A flat steel sealing strip, 90 mm wide, lies still on a linear axis while the carriage runs along it at up to 2 m/s, and the paper dust on it has to be swept off ahead of the carriage without scratching the steel or adding much drag. The sweeping piece sits in a slot of the carriage's end cap, open downward, 2.7 mm thick and 92 mm wide, with its roof 13.35 mm and its lower edge 1.85 mm above the strip. Beside the strip the fixed covers leave a recess 94 mm wide; the hall is dry, and 1,000 pieces are needed a year.

Felt suits this job: its fibres catch fine paper dust, give way to small unevenness and do not scratch the strip. The wiper is a plain rectangle, laser-cut from 3 mm sheet, so it needs no tool.

The slot is 2.7 mm thick, so the felt is squeezed by 0.3 mm and holds by friction, without screws or glue. At 92.6 mm wide it is also 0.6 mm wider than the slot. That closes the gaps at its ends, covers the strip with 1.3 mm to spare on each side and still fits the 94 mm recess.

It is 13.85 mm high under a roof 13.35 mm above the strip, so it presses on the steel by 0.5 mm. The 2.35 mm that stands out of the slot is less than the felt's thickness, too short to fold over when the carriage reverses.

With a press of only 0.1 mm the wiper might not reach the strip. With 0.2 mm either way on the cut felt and 0.2 mm either way on the roof's height above the strip, that press can turn into a gap of 0.3 mm, and dust passes under it. Drawn with 0.5 mm, the wiper presses by 0.1 to 0.9 mm, at the cost of some drag.

The model, in FreeCAD:

```python
"""Wiper, in its place on the axis: x from the strip's middle, y along the travel from the carriage's middle,
z up from the underside of the axis's base. The strip's top, from which the brief measures, is at z = 62.15."""

import FreeCAD as App
import Part
from FreeCAD import Vector


STRIP_Z = 62
CAP_TOP = 77.5
TABLE_Y = 54
CAP_L = 61
MOULD_WALL = 2
CAP_RIB_X = 46
NOSE_Y, ROOF_Z = TABLE_Y + CAP_L - MOULD_WALL, CAP_TOP - MOULD_WALL  # inside the cap
WIPER_T, WIPER_SLOT, WIPER_SQUEEZE = 3, 2.7, 0.5  # the squeeze is more than felt and roof can be out together
STRIP_T = 0.15


half_x = CAP_RIB_X + 0.3
bottom = STRIP_Z + STRIP_T - WIPER_SQUEEZE
wiper = Part.makeBox(
    2 * half_x, WIPER_T, ROOF_Z - bottom,
    Vector(-half_x, NOSE_Y - WIPER_SLOT / 2 - WIPER_T / 2, bottom),
)
corners = [e for e in wiper.Edges if abs(e.Length - WIPER_T) < 1e-6]
wiper = wiper.makeFillet(0.5, corners)

result = wiper
Part.show(result)
```
